- Purpose: holds a pivot screw in a 25 mm square post, so that an arm can swing beside the post.
- Post: has a 15 mm hole right through. The sleeve is fixed in it for good and stands out on both sides.
- Screw: 10 mm ground shoulder, 55 mm long, then 13 mm of M8 thread. Its locknut is 9.2 mm high and must be done up tight.
- Arm: 26 mm wide over its bearing flanges, between the screw's head and the sleeve's end. It needs 0.3 mm of end play.
- Load: up to 2 kN across the screw, 13 mm outside the sleeve's end, in sharp jolts. The thread must carry none of it.
- 400 a year, in damp air.

A tight nut and a free arm call for a seat inside the sleeve. Of the 55 mm shoulder, the arm and its play take 26.3 mm, so the seat lies 28.7 mm deep. The sleeve is 32 mm long, which leaves a 3.3 mm web for the nut to clamp. Web and nut use 12.5 of the 13 mm of thread.

The 10 mm bore holds the shoulder over some 26 mm of its length and takes the side load. The thread passes through the web with clearance, in an 8.2 mm hole.

The sleeve is turned from S355 bar, 14.9 mm outside to slip into the post. Welding would distort a finished bore, so it is turned small and reamed to 10 mm afterwards. A relief at the floor, 10.4 mm wide and 2 mm long, lets the reamer run out and the shoulder seat square.

Bare S355 rusts in damp air, so the sleeve is painted along with the post. Its bore and end faces are masked, as paint there would spoil the fit and eat into the end play; they are greased when the screw goes in.

The part in CadQuery (millimetres):

```python
"""Post sleeve. The shoulder screw seats in the reamed bore; its locknut clamps the web under it, and not the arm."""

import cadquery as cq

JOURNAL = 10
JOURNAL_L = 55
SLEEVE_HOLE, POST_SLEEVE_L, ARM_SLEEVE_L = 15, 32, 24  # the hole in post and arm, and the lengths of the sleeves welded into them
WEB_HOLE, RELIEF_D, RELIEF_L = 8.2, 10.4, 2
WELD_PLAY = 0.1
FLANGE_T = 1
END_PLAY = 0.15  # each side of an arm, with the locknut tight at 10 N m
ARM_Y = POST_SLEEVE_L / 2 + END_PLAY + FLANGE_T + ARM_SLEEVE_L / 2
HEAD_Y = 2 * ARM_Y - POST_SLEEVE_L / 2
SEAT_DEPTH = JOURNAL_L - (HEAD_Y - POST_SLEEVE_L / 2)

relief = (
    cq.Workplane("XY", origin=(0, 0, POST_SLEEVE_L / 2 - SEAT_DEPTH))
    .circle(RELIEF_D / 2)
    .extrude(RELIEF_L)
)

result = (
    cq.Workplane("XY")
    .cylinder(POST_SLEEVE_L, (SLEEVE_HOLE - WELD_PLAY) / 2)
    .faces(">Z")
    .workplane()
    .cboreHole(WEB_HOLE, JOURNAL, SEAT_DEPTH)
    .faces(">Z or <Z")
    .edges()
    .chamfer(0.3)
    .cut(relief)
)
```
